This part closes one end of a hydraulic steering cylinder, and seals and guides the rod passing through it. Depths run inward from the barrel's end face.

- Barrel: M40 × 1.5 thread from 15 to 24 mm deep; 35.04 mm bore beyond 28.2 mm.
- Rod: 19.93 mm.
- Piston: its 31 mm hub stops on this part at 33.5 mm; a 24 mm skirt runs 5.5 mm further out. An oil port 4 mm wide lies at 37 mm.
- Holds a U-cup 20 × 26 × 5, wiper 20 × 28 × 5/7, bush 20 × 23 × 15 and O-ring 31.5 × 2.
- A radial M8 screw at 10.5 mm deep, its tip 16.75 mm from the axis, must bar the way out without clamping.
- Tightened to 60 Nm by a wrench with two 4 mm pins on a 36 mm circle.
- 105 bar, 6.8 kN outward; about 3.3 kN sideways from the rod.
- Salt spray; 18 mm free outside the barrel.
- 4,000 a year.

Everything here depends on concentric diameters, so I turn the part from 6061-T6 bar, with thread, pilot, bore and inner grooves in one chucking. Anodising protects it from salt.

A 44.5 × 7 mm flange seats on the barrel and gives the thread something to pull against. The 34.92 mm pilot enters the bore. Its O-ring groove has a 31.9 mm floor, leaving 1.57 mm for a 2 mm cord: about 21% squeeze.

From outside to inside come wiper, rod seal and bush. The bush is on the oil side, where it stays lubricated; 3.3 kN on 20 × 15 mm is 11 MPa. The seal sits in a closed groove, 26 mm across and 6 mm wide.

The lock screw enters a groove 32 mm across and 8.4 mm wide. Its tip clears the floor by 0.75 mm, yet stands 3.25 mm inside the 40 mm diameter. A recess 26 mm across and 6.5 mm deep takes the piston's skirt. The part ends at 33.5 mm, short of the oil port.

The model, in FreeCAD:

```python
"""Cartridge."""

import math

import FreeCAD as App
import Part
from FreeCAD import Vector

POINT = math.tan(math.radians(31))  # slope of a drill point
BORE, ROD, STROKE = 35, 20, 185
PISTON_L = 42
BARREL_HALF = 147
LOCK_X = 136.5
LOCK = 8
FLANGE_D, FLANGE_T = 44.5, 7
GLAND = 40
GLAND_END = 24
LOCK_GROOVE = (32, BARREL_HALF - LOCK_X - LOCK / 2 - 0.2, LOCK + 0.4)  # the lock screw's tip stands in it and bars the way out
PILOT_D, PILOT_LEAD = BORE - 0.08, (0.4, 1)
GLAND_L = BARREL_HALF - (STROKE + PISTON_L) / 2
GLAND_GROOVE = (31.9, 28.7, 2.65)
CUP_D, CUP_AT, CUP_SLOT, THROAT_D = 26, 3, 6, 20.5
GUIDE_D, GUIDE_AT, GUIDE_L = 23, 11, 15  # the guide bush is pressed into an H7 seat, flush with the foot of its lead-in
SKIRT_ROOM = (26, 6.5)
CARTRIDGE_BORE = [(SKIRT_ROOM[0], GLAND_L), (SKIRT_ROOM[0], GLAND_L - SKIRT_ROOM[1]), (GUIDE_D + 0.7, GLAND_L - SKIRT_ROOM[1]), (GUIDE_D, GUIDE_AT + GUIDE_L),
                  (GUIDE_D, CUP_AT), (THROAT_D, CUP_AT)]
WIPER_D, WIPER_L, WIPER_MOUTH = 28, 5, 25.5  # ISO 6195 groove
PIN_CIRCLE, PIN_HOLE, PIN_DEPTH = 36, 4.2, 4  # for a wrench with 4 mm pins


def turned(*profile):
    """A body of revolution about z, from (diameter, z) points."""
    points = [Vector(d / 2, 0, z) for d, z in profile]
    face = Part.Face(Part.makePolygon(points + points[:1]))
    return face.revolve(Vector(0, 0, 0), Vector(0, 0, 1), 360)


def ring(outside, inside, start, width):
    return turned((inside, start), (outside, start), (outside, start + width), (inside, start + width))


def drilled(d, depth):
    """What a drill takes out, from z = 0 downward."""
    return turned((0, 0), (d, 0), (d, -depth), (0, -depth - POINT * d / 2))


cartridge = turned((THROAT_D, -FLANGE_T), (FLANGE_D - 2, -FLANGE_T), (FLANGE_D, 1 - FLANGE_T), (FLANGE_D, 0), (GLAND, 0), (GLAND, GLAND_END - 1), (GLAND - 2, GLAND_END),
                   (PILOT_D, GLAND_END), (PILOT_D, GLAND_L - PILOT_LEAD[1]), (PILOT_D - 2 * PILOT_LEAD[0], GLAND_L), *CARTRIDGE_BORE)
for groove in (ring(BORE, *GLAND_GROOVE), ring(FLANGE_D, *LOCK_GROOVE), ring(CUP_D, ROD, CUP_AT, CUP_SLOT), ring(WIPER_D, ROD, -WIPER_L, WIPER_L)):
    cartridge = cartridge.cut(groove)
cartridge = cartridge.cut(Part.makeCylinder(WIPER_MOUTH / 2, FLANGE_T, Vector(0, 0, -FLANGE_T)))
pin_hole = drilled(PIN_HOLE, PIN_DEPTH).rotated(Vector(0, 0, 0), Vector(1, 0, 0), 180)
for x in (PIN_CIRCLE / 2, -PIN_CIRCLE / 2):
    cartridge = cartridge.cut(pin_hole.translated(Vector(x, 0, -FLANGE_T)))

result = cartridge.removeSplitter()
Part.show(result)
```
